Background: a standing frame has two telescopic posts. This is the fixed lower member of one; 600 are needed a year.

Heights are taken from the floor of the seat that holds it.

- Seat: 35.1 mm bore, 64 mm deep, in a steel plug. An 8 mm pin crosses it sideways at 10 mm height and also anchors a gas spring inside.
- A 28 mm column slides inside on plastic guides at least 1.2 mm thick. At full height its foot is 336 mm up, and at least 100 mm must still overlap.
- A knee-support slider, 70 mm long, runs on the outside.
- Design load: 300 N m fore and aft at the seat's mouth, when a patient collapses onto the hip support.
- The surface is slid on and wiped with disinfectant.
- The tube flexes daily with the patient's sway.

The seat sets the outside at 35 mm; wall and length are mine to choose.

With a 2 mm wall the section modulus is 1,619 mm³, so 300 N m gives 185 MPa. In S355 that is a factor of 1.9. A 1.5 mm wall would reach 237 MPa. The 31 mm bore leaves 1.5 mm a side round the column, enough for the guides.

At 449 mm long, the tube overlaps the raised column by 113 mm.

It is stock tube, sawn square, drilled once and chromed, which gives sliders a hard surface that wipes clean. The single 8 mm cross hole sits 10 mm from the foot, deep in the seat. It runs sideways, close to the neutral axis for fore-and-aft bending. Retaining compound and the pin hold the tube, so there is no weld where the daily flexing is greatest.

The part in CadQuery (millimetres):

```python
"""Outer tube. Set in the head with retaining compound and pinned at its foot, so that no weld lies where it bends most."""

import cadquery as cq

DECK = 55
SPRING_WIRE = 15
SPRING_PITCH = 20
SPRING_TURNS = 8
FOOT_T = 12
NECK_L = 78
TUBE_SEAT = 64
HEAD_PIN_Z = 266
SPRING_Z = DECK + FOOT_T
HEAD_Z = SPRING_Z + SPRING_TURNS * SPRING_PITCH + SPRING_WIRE
OUTER_D, OUTER_WALL, OUTER_TOP = 35, 2, 705
OUTER_Z = HEAD_Z + NECK_L - TUBE_SEAT
GAS_PIN = 8

cross_hole = (
    cq.Workplane("YZ", origin=(0, 0, HEAD_PIN_Z - OUTER_Z))
    .circle(GAS_PIN / 2)
    .extrude(OUTER_D, both=True)
)

tube = (
    cq.Workplane("XY")
    .circle(OUTER_D / 2)
    .circle(OUTER_D / 2 - OUTER_WALL)
    .extrude(OUTER_TOP - OUTER_Z)
    .cut(cross_hole)
)

result = tube
```
